Lower half of a robotic mower's sealed chassis; 20,000 a year. Datum: ground under the rear axle's middle, x forward, z up (mm).

- Drive units: axis x=0, z=120; faces y=±151; spigot 47.8 across, 7 deep; screws x=±29, z=103 and 137; O-ring 47.5 x 2 round the spigot, squeezed to 1.5 mm under the face. Each wheel brings 137 N at y=±195, and 9 N m.
- Wheels' inner faces: y=±168.
- Cutter, at x=201: rubber flange on a ring, radius 58 to 61, z=111.3; guide on six screws, radius 68, z=114, every 60 degrees from 15; a 4 mm pin hole at 45 and a radial slot 5.6 x 4 for a second pin at 225.
- Caster bushes: 14 mm bores, z=100 to 140, at x=376, y=±110; a rubber cap, 19 mm inside, seals the top 12 mm of each tower.
- Battery 72 x 104 x 50, from below, centred at x=-66, top z=124, with a lead outlet 7 x 18, 3 high, on it at x=-95; hatch screws x=-115 and -17, y=0 and ±48.
- Circuit board z=148, screws x=-76 and -36, y=±48.
- Power switch: 19 mm neck at x=-66, y=-95.
- Lid at z=153, on 4 mm seal cord; fourteen 4.2 mm screws from below: x=416, y=±75; x=330, 240, 150, 60 and -75, y=±149; x=-140, y=±55.
- Rain, IP55; nothing below z=50.

One moulding has to hold every bearing point and keep water out, so I mould it in PP-GF30: stiff, cheap, and its sealing rim doesn't swell when wet. Walls are 3.8 mm.

The floor lies at z 100 under the cutter and casters, and drops to 70 at the rear for motors and battery. The battery bay is a pocket open below, so the pack can be changed with the lid still closed. It tapers 1 degree, from 74.4 x 106.4 mm at its mouth.

Each drive sits in a collar with four 8.8 mm bosses. The wheel's 137 N, 44 mm outside the face, pulls the lower screws with 137 x 44 / (2 x 34) = 89 N each. The 9 N m adds 67 N of shear. One side slide forms each seat; all else draws up or down.

Two low walls on the rim make a groove 3 mm deep, which squeezes the 4 mm cord by a quarter. Ribs 2.4 mm thick stiffen the floor and brace the caster towers. The two at y=±40 in the rear start at x=-26, 1 mm inside the foot of the bay's wall, and are still 0.6 mm inside it at their tops. If they only touched the foot, at x=-25, the tapers would open a slit above it, 14 mm deep and at most 0.4 mm wide, which is too thin for the mould's steel.

CAD program (CadQuery, mm):

```python
"""Tub."""

import math
import cadquery as cq

DRAFT = 1.5
PILOT = {2.2: 1.7, 2.9: 2.3, 3.5: 2.8, 4.2: 3.3}  # cored holes for thread-forming screws
CLEAR = {2.2: 2.6, 2.9: 3.3, 3.5: 4, 4.2: 4.7, 3: 3.4, 4: 4.5, 5: 5.5, 6: 6.6}
BOSS = {2.2: 5, 2.9: 6.4, 3.5: 7.6, 4.2: 8.8}
AXLE_Z = 120
MAIN_BOARD_AT = (-46, 0, 148)
MAIN_BOARD_SCREWS = [(-30, 48), (10, 48)]
CUTTER_X = 201
DRUM_Z = 114
DRUM_SCREW_R = 68
DRUM_SCREWS = range(15, 360, 60)
DRUM_PINS = (45, 225)
COLLAR_R = 58
COLLAR_Z = 111.3
SEAT_Y = 151
SEAT_SCREWS = [(-29, 17), (29, 17)]
CASTER_X = 376
CASTER_Y = 110
TOWER_Z = 140
TOWER_BORE = 14
TOWER_CAP = 12
TUB_WALL = 3.8
TUB_PLAN = [(404, 137, 30), (-128, 137, 40)]
RIM_Z, TUB_FLOOR, TUB_KEEL = 150, 100, 70
RIM_GAP = 3
TUB_SCREWS = [(416, 75), *[(x, 149) for x in (330, 240, 150, 60, -75)], (-140, 55)]
FENCE_Y = 80
FENCE_H = 35
BAY_X, BAY_L, BAY_W, BAY_Z = -66, 74.4, 106.4, 124
HATCH_SCREWS = [(BAY_X + x, y) for x in (-49, 49) for y in (-48, 0, 48)]
SWITCH_AT = (BAY_X, -95)
SWITCH_D = 19


def slope(degrees):
    return math.tan(math.radians(degrees))


def polar(r, degrees, x=0, y=0):
    return x + r * math.cos(math.radians(degrees)), y + r * math.sin(math.radians(degrees))


def sides(places):
    """Each place, and its twin on the other side of the middle plane."""
    return [(p[0], side * p[1], *p[2:]) for p in places for side in (-1, 1)]


def symmetric(half):
    """The whole outline from its left half, which runs from the front of the middle line to the rear."""
    left = [p for p in half if p[1]]
    return left + [(p[0], -p[1], *p[2:]) for p in left[::-1]]


def oblong(length, width, r, x=0, y=0):
    return [(x + i * length / 2, y + j * width / 2, r) for i, j in ((1, 1), (-1, 1), (-1, -1), (1, -1))]


def several(solids):
    """A workplane that holds all the solids."""
    return cq.Workplane().newObject(solids)


def outline(corners, z=0, inset=0):
    """A wire from corners (x, y) or (x, y, radius), drawn in by inset, at height z."""
    points = [cq.Vector(c[0], c[1], z) for c in corners]
    hand = math.copysign(1, sum(a.cross(b).z for a, b in zip(points, points[1:] + points[:1])))
    turns = []
    for k, corner in enumerate(corners):
        come, go = (points[k] - points[k - 1]).normalized(), (points[(k + 1) % len(points)] - points[k]).normalized()
        at = points[k] + cq.Vector(-(come + go).y, (come + go).x, 0) * (hand * inset / (1 + come.dot(go)))
        bend = math.atan2(come.cross(go).z, come.dot(go))
        if len(corner) > 2 and corner[2]:
            r = max(corner[2] - inset * math.copysign(1, bend * hand), 0.3)
            leg = r * math.tan(abs(bend) / 2)
            turns.append([at - come * leg, at + (go - come).normalized() * (r / math.cos(bend / 2) - r), at + go * leg])
        else:
            turns.append([at])
    edges = []
    for turn, following in zip(turns, turns[1:] + turns[:1]):
        edges += [cq.Edge.makeThreePointArc(*turn)] if len(turn) > 1 else []
        edges += [cq.Edge.makeLine(turn[-1], following[0])] if (turn[-1] - following[0]).Length > 1e-6 else []
    return cq.Wire.assembleEdges(edges)


def tapered(corners, z0, z1, draft=DRAFT, inset=0):
    """An extrusion of the outline from z0 to z1 that narrows by the draft on its way."""
    return cq.Solid.makeLoft([outline(corners, z0, inset), outline(corners, z1, inset + abs(z1 - z0) * slope(draft))], True)


def peg(d, z0, z1, draft=1, at=(0, 0)):
    """A round post or core pin of diameter d at z0, which narrows by the draft toward z1."""
    tip = d / 2 - abs(z1 - z0) * slope(draft)
    return (
        cq.Workplane("XZ")
        .polyline([(0, z0), (d / 2, z0), (tip, z1), (0, z1)])
        .close()
        .revolve(360, (0, 0, 0), (0, 1, 0))
        .translate((at[0], at[1], 0))
        .val()
    )


def boss(screw, face, root, at=(0, 0), floor=None):
    """A cored boss for a thread-forming screw, from its free face to its root in the wall."""
    return peg(BOSS[screw], face, root, -0.75, at).cut(peg(PILOT[screw], face, root if floor is None else floor, 0.5, at))


def rib(start, end, root, tip, thickness=2):
    """A straight, drafted rib between two points of the plan, from its root to its tip."""
    a, b = cq.Vector(*start, 0), cq.Vector(*end, 0)
    half = cq.Vector(0, 0, 1).cross(b - a).normalized() * (thickness / 2)
    return tapered([p.toTuple()[:2] for p in (a - half, b - half, b + half, a + half)], root, tip, 0.6)


def bordering(edge, faces):
    """Those of the faces that the edge bounds."""
    return [face for face in faces if any(edge.isSame(e) for e in face.Edges())]


def inside_corners(part):
    """The edges in which two faces of the part meet in a sharp inside corner."""
    faces, corners = part.Faces(), []
    for edge in part.Edges():
        meeting = bordering(edge, faces)
        if len(meeting) == 2:
            middle = edge.positionAt(0.5)
            a, b = [face.normalAt(middle).normalized() for face in meeting]
            if a.getAngle(b) > math.radians(45) and part.isInside(middle + (a - b) * 0.05):
                corners.append(edge)
    return corners


def tub_room(wall=0):
    """The tub's outside, or with a wall its inside."""
    keel, floor = TUB_KEEL + wall, TUB_FLOOR + wall
    rear, front = 42 - wall / 3, 82 - wall / 3
    belly = (
        cq.Workplane("XZ", origin=(0, 300, 0))
        .polyline([(-140, keel), (rear, keel), (front, floor), (420, floor), (420, 170), (-140, 170)])
        .close()
        .extrude(600)
        .edges(cq.selectors.NearestToPointSelector((rear, 0, keel)))
        .fillet(20 - wall)
        .edges(cq.selectors.NearestToPointSelector((front, 0, floor)))
        .fillet(20 + wall)
    )
    room = cq.Workplane(obj=tapered(symmetric(TUB_PLAN), RIM_Z, TUB_KEEL - 10, DRAFT, wall)).intersect(belly)
    underside = [face for face in room.faces().vals() if face.normalAt().normalized().z < -0.5]
    border = [edge for face in underside for edge in face.Edges() if len(bordering(edge, underside)) == 1]
    return room.newObject(border).fillet(7 - wall)


def ears(z0, z1):
    """The screw ears round the rim."""
    places = sides(TUB_SCREWS)
    return [tapered(oblong(14, 21, 4, x, y - math.copysign(3.5, y)) if abs(y) > 140 else oblong(21, 14, 4, x - math.copysign(3.5, x), y), z0, z1, 1) for x, y in places]


def frame(z0, z1, outer, inner, draft=1):
    """A drafted band along the rim, between two insets of the tub's plan."""
    plan = symmetric(TUB_PLAN)
    return tapered(plan, z0, z1, draft, outer).cut(tapered(plan, z0, z1, -draft, inner))


def motor_seat(side):
    """Collar and bosses on the tub's side, and their holes; along y."""
    place = cq.Plane(origin=(0, 0, AXLE_Z), xDir=(1, 0, 0), normal=(0, side, 0)).location
    wall = TUB_PLAN[0][1] - 2.5
    solids = [peg(54, SEAT_Y - 1.5, wall, -1), *(peg(BOSS[4.2], SEAT_Y, wall, -1, at) for at in sides(SEAT_SCREWS))]
    holes = [peg(48.2, SEAT_Y, wall - 4, 0.6), *(peg(PILOT[4.2], SEAT_Y, wall + 2.5, 0.5, at) for at in sides(SEAT_SCREWS))]
    return [s.moved(place) for s in solids], [h.moved(place) for h in holes]


w, floor, keel = TUB_WALL, TUB_FLOOR + TUB_WALL, TUB_KEEL + TUB_WALL
bay, half = oblong(BAY_L, BAY_W, 4, BAY_X), TUB_PLAN[0][1] - w
x0, y0, z0 = MAIN_BOARD_AT
tub = tub_room().cut(tub_room(w))
# battery bay, open below
tub = tub.union(tapered(bay, keel, BAY_Z + w, 1, -w)).cut(tapered(bay, TUB_KEEL, BAY_Z, 1))
tub = tub.newObject(inside_corners(tub.solids().val())).fillet(1.2)
tub = tub.union(several([frame(RIM_Z, RIM_Z - 3.5, -5.5, 1), *ears(RIM_Z, RIM_Z - 3.5)]))
tub = tub.union(several([frame(RIM_Z, RIM_Z + RIM_GAP, -5.5, -3.5), frame(RIM_Z, RIM_Z + RIM_GAP, 1.8, w)]))  # groove of the rim seal
tub = tub.cut(several([peg(CLEAR[4.2], RIM_Z - 3.5, RIM_Z, -1, at) for at in sides(TUB_SCREWS)]))
# floor ribs
tub = tub.union(several([rib((x, -half), (x, half), floor, floor + 10, 2.4) for x in (105, 290, 335)]))
tub = tub.union(several([rib((105, y), (401, y), floor, floor + 10, 2.4) for y in (-FENCE_Y, FENCE_Y)]))
tub = tub.union(several([rib((105, y), (290, y), floor, floor + FENCE_H, 2.4) for y in (-FENCE_Y, FENCE_Y)]))
tub = tub.union(several([rib(polar(COLLAR_R + 1, a, CUTTER_X), polar(reach, a, CUTTER_X), floor, floor + 6, 2.4) for a, reach in ((0, 89), (90, FENCE_Y), (180, 96), (270, FENCE_Y))]))
tub = tub.union(several([rib((-26, y), (48, y), keel, keel + 14, 2.4) for y in (-100, -40, 40, 100)]))  # the inner two start inside the bay's wall, so that no slit opens between the tapers
tub = tub.union(several([rib((-2, y), (36, y), TUB_KEEL, TUB_KEEL - 12, 2.6) for y in range(-100, 101, 25)]))  # guard comb under the floor, behind the cutter
# the bay's way for the leads, the main board's bosses, the switch and the hatch's screws
tub = tub.cut(tapered(oblong(9, 22, 3, BAY_X - 29), BAY_Z, BAY_Z + w, -2))
tub = tub.union(several([boss(2.9, z0, BAY_Z + w, (x0 + x, y), z0 - 18) for x, y in sides(MAIN_BOARD_SCREWS)]))
tub = tub.cut(peg(SWITCH_D + 0.3, TUB_KEEL, keel, -1, SWITCH_AT))
tub = tub.union(several([peg(BOSS[4.2], keel, TUB_KEEL + 15, at=at) for at in HATCH_SCREWS]))
tub = tub.cut(several([peg(PILOT[4.2], TUB_KEEL, TUB_KEEL + 12.5, 0.5, at) for at in HATCH_SCREWS]))
# cutter opening, with the collar that the rubber flange seals on, and the bosses and pins of the cutter's guide
tub = tub.union(peg(2 * COLLAR_R + 6.2, floor, COLLAR_Z, at=(CUTTER_X, 0)))
tub = tub.cut(peg(2 * COLLAR_R, TUB_FLOOR, COLLAR_Z, at=(CUTTER_X, 0)))
tub = tub.union(several([boss(3.5, DRUM_Z, floor, polar(DRUM_SCREW_R, a, CUTTER_X)) for a in DRUM_SCREWS]))
tub = tub.union(several([peg(CLEAR[3.5] - 0.15, DRUM_Z + 3, floor, -0.6, polar(DRUM_SCREW_R, a, CUTTER_X)) for a in DRUM_PINS]))
# caster towers
casters = sides([(CASTER_X, CASTER_Y)])
tub = tub.union(several([peg(19.4, TOWER_Z, floor, -0.75, at) for at in casters]))
tub = tub.union(several([rib(polar(8, a, *at), polar(18, a, *at), floor, TOWER_Z - TOWER_CAP, 2.4) for at in casters for a in range(0, 360, 90)]))
tub = tub.cut(several([peg(d, TUB_FLOOR, top, draft, at) for at in casters for d, top, draft in ((TOWER_BORE, TOWER_Z, 0.52), (TOWER_BORE + 1.2, TUB_FLOOR + 1, 45))]))
for side in (-1, 1):
    solids, holes = motor_seat(side)
    tub = tub.union(several(solids))
    # the roots of the collar and the bosses
    roots = cq.selectors.BoxSelector((-40, side * 130, 90), (40, side * 145, 150))
    tub = tub.edges("%ELLIPSE").edges(roots).fillet(0.8)
    tub = tub.cut(several(holes))

result = tub
```
